This shelf in a survey drone carries electronics on top and hangs the camera below. Datum: centreline, rear face of the front frame; x sideways, y aft, in mm.

It spans to the rear frame's face at y 268, between side frames at x ±66. Both end frames are 3 thick and have a slot 72.2 wide for it.

M3 fixings:
- power board: x ±45, y 133 and 215
- autopilot: x ±33, y 76 and 104
- fuse: x ±29, y 240
- camera dampers: x ±20, y 38 and 114

Two 6 mm catch posts come up from the camera at x 0, y 38 and 114, under 15 mm washers. They need 1.5 mm of free play sideways. A 2 mm lead drops at (16, 124), and a bundle 14 x 4 near (28, 259). Cooling air from below must reach the board.

The camera pulls 80 N at 4 g. 100 a year.

Everything here is a hole pattern in a flat panel that must be light and bond to wooden frames, so it is 3 mm plywood, laser-cut in one pass.

The panel fills the 132 mm between the side frames and narrows to 100 mm at the rear frame. A tongue 72 mm wide at each end enters the frame's slot and sets the height before bonding.

The camera decides the strength. Half of 80 N on each side, 46 mm in from the side frame, gives 1.84 N m; on the centreline 74 mm of wood is left between the front frame and the power board's slots, so the stress is 1,840 / (74 × 3² / 6) = 17 MPa, which is low for plywood whose face grain runs sideways, from one side frame to the other. The panel must be cut that way round: with the grain lengthwise, only the middle 1 mm of three-ply sheet would carry the bending, at nine times the stress, about 150 MPa, and it would break.

The catch holes are 10 mm: the posts have 2 mm of play all round, and the 15 mm washers still can't pull through. Four slots of 76 x 9 mm under the power board let the air up. Other slots save weight between the fixings. The leads get a 7 mm hole and a slot of 20 x 9 mm.

CAD program (FreeCAD, mm):

```python
"""Equipment floor. Here y = 0 lies 40 mm aft of the front frame's rear face, so the brief's y is this y + 40."""

import FreeCAD as App
import Part
from FreeCAD import Vector

PLY = 3
M3_HOLE = 3.4
WING_FRAME_Y = -41.5
AFT_FRAME_Y = 229.5
SIDE_X = 67.5  # the two side frames
TONGUE_W = 72  # the trays' tongues in the frames
BOARD_Y = 134
BOARD_HOLES = (90, 82)
PILOT_Y, PILOT_PITCH = 50, (66, 28)  # the autopilot's tray and its gel dampers, which are far softer than the payload's
PAYLOAD_Y = 36
PAYLOAD_PITCH = (40, 76)
CATCH_HOLE = 10
CATCH_YS = (PAYLOAD_Y - PAYLOAD_PITCH[1] / 2, PAYLOAD_Y + PAYLOAD_PITCH[1] / 2)
FUSE_Y = 200
FUSE_PITCH = 58
PAYLOAD_LEAD = (16, 84)
PUSHER_LEADS = (28, 219)


def grid(pitch, y=0):
    return [(a * pitch[0] / 2, y + b * pitch[1] / 2) for a in (1, -1) for b in (1, -1)]


def flat(points, thick=PLY):
    """A piece cut from sheet, with its middle plane at z = 0."""
    corners = [Vector(x, y, -thick / 2) for x, y in points]
    outline = Part.makePolygon(corners + corners[:1])
    return Part.Face(outline).extrude(Vector(0, 0, thick))


def hole(x, y, radius):
    """A cutter for a round hole through the sheet."""
    return Part.makeCylinder(radius, 2 * PLY, Vector(x, y, -PLY))


def slot(x, y, length, width, angle=0):
    """A cutter for a round-ended slot through the sheet, with its overall length."""
    r = width / 2
    a = length / 2 - r
    p1, p2 = Vector(-a, -r, -PLY), Vector(a, -r, -PLY)
    p3, p4 = Vector(a, r, -PLY), Vector(-a, r, -PLY)
    outline = Part.Wire([
        Part.LineSegment(p1, p2).toShape(),
        Part.Arc(p2, Vector(a + r, 0, -PLY), p3).toShape(),
        Part.LineSegment(p3, p4).toShape(),
        Part.Arc(p4, Vector(-a - r, 0, -PLY), p1).toShape(),
    ])
    cutter = Part.Face(outline).extrude(Vector(0, 0, 2 * PLY))
    cutter.rotate(Vector(0, 0, 0), Vector(0, 0, 1), angle)
    cutter.translate(Vector(x, y, 0))
    return cutter


SIDE_IN = SIDE_X - PLY / 2
FUSE_HOLES = [(way * FUSE_PITCH / 2, FUSE_Y) for way in (1, -1)]

front, back = WING_FRAME_Y + PLY / 2, AFT_FRAME_Y - PLY / 2
floor = flat([(-SIDE_IN, front), (SIDE_IN, front), (SIDE_IN, 190), (50, back), (-50, back), (-SIDE_IN, 190)])
tongue = Part.makeBox(TONGUE_W, back - front + 2 * PLY, PLY, Vector(-TONGUE_W / 2, front - PLY, -PLY / 2))
tongue = tongue.makeFillet(1, [e for e in tongue.Edges if e.BoundBox.ZLength > PLY / 2])
floor = floor.fuse(tongue).removeSplitter()

cutters = [
    hole(x, y, M3_HOLE / 2)
    for x, y in grid(BOARD_HOLES, BOARD_Y) + grid(PILOT_PITCH, PILOT_Y) + grid(PAYLOAD_PITCH, PAYLOAD_Y) + FUSE_HOLES
]
cutters += [hole(0, y, CATCH_HOLE / 2) for y in CATCH_YS]
cutters += [slot((i - 1.5) * 17, BOARD_Y + 4, 76, 9, 90) for i in range(4)]
cutters.append(slot(0, PAYLOAD_Y, 46, 26, 90))
cutters.append(hole(*PAYLOAD_LEAD, 3.5))
cutters.append(slot(*PUSHER_LEADS, 20, 9))
cutters += [slot(x, -4, 48, 18, 90) for x in (46, -46)]

result = floor.cut(cutters)
Part.show(result)
```
